We need the visible leaf of a compartment door that slides round inside a delivery robot's body.

It turns about the robot's upright axis, the datum for radii and angles; heights are from the floor. Shut, it covers an opening that reaches 48° each side of the front, with its sill at 441 mm. It opens by turning 108°, and must then clear the whole opening. Another door starts at 687 mm. The fixed surround's inner face is at radius 223 mm, and the sill's raised ends stand in to 221 mm.

Inside, the leaf is carried on two parts curved to 216.9 mm outer radius: a thin web reaching up to 454 mm, and an arc between 666.8 and 672.8 mm. The drive pushes with up to 23 N at the leaf. People touch it, bump it with trolleys and wipe it with alcohol disinfectant. It should be glossy black. 200 a year.

The opening and the travel fix the width. After 108° the trailing edge must stand at 48°, so the leaf may reach 108 − 48 = 60° each side. With its corners rounded it reaches 59.8°, and shut it overlaps the opening by 11.8° at either edge.

I vacuum form it from gloss black PC-ABS sheet, which is tougher than plain ABS against trolleys and needs no paint. Its resistance to the disinfectant has to be tested. The wall is 3 mm, with an outer radius of 220 mm. That leaves 1 mm to the sill's ends, 3 mm to the surround, and 0.1 mm for glue on web and arc.

It runs from 442 to 685 mm, so 1 mm clears the sill and 2 mm the upper door. The web gets a 12 mm high bond.

Both upright edges lie in one flat plane, 110 mm in front of the axis, so they can be sawn at one setting. But the cut meets the outer face at only 60°, and one of these edges crosses the opening with up to 23 N where hands reach in, so that corner can't stay sharp. Both outer corners are rounded to a radius of 1 mm after sawing, which leaves 1.7 mm of the 3.5 mm wide cut flat. There is no handle, hole or rib: the surface wipes clean.

CAD program (CadQuery, mm):

```python
"""Lower door."""

import cadquery as cq

WALL = 3  # of every formed cover
DOOR_R = 220
DOOR_BACK = -110
DOOR_Z = 442
DOOR_SEAM_Z = 686
DOOR_GAP = 2
EDGE_R = 1  # of the outer upright corners, which the cut leaves at 60 degrees

low = DOOR_Z
high = DOOR_SEAM_Z - DOOR_GAP / 2

front = (
    cq.Workplane("XY", origin=(0, DOOR_BACK - DOOR_R / 2, low))
    .rect(2 * DOOR_R, DOOR_R)
    .extrude(high - low)
)

leaf = (
    cq.Workplane("XY", origin=(0, 0, low))
    .circle(DOOR_R)
    .circle(DOOR_R - WALL)
    .extrude(high - low)
    .intersect(front)
)
leaf = leaf.edges("|Z").edges("<X or >X").fillet(EDGE_R)  # hands reach in past them

result = leaf
```
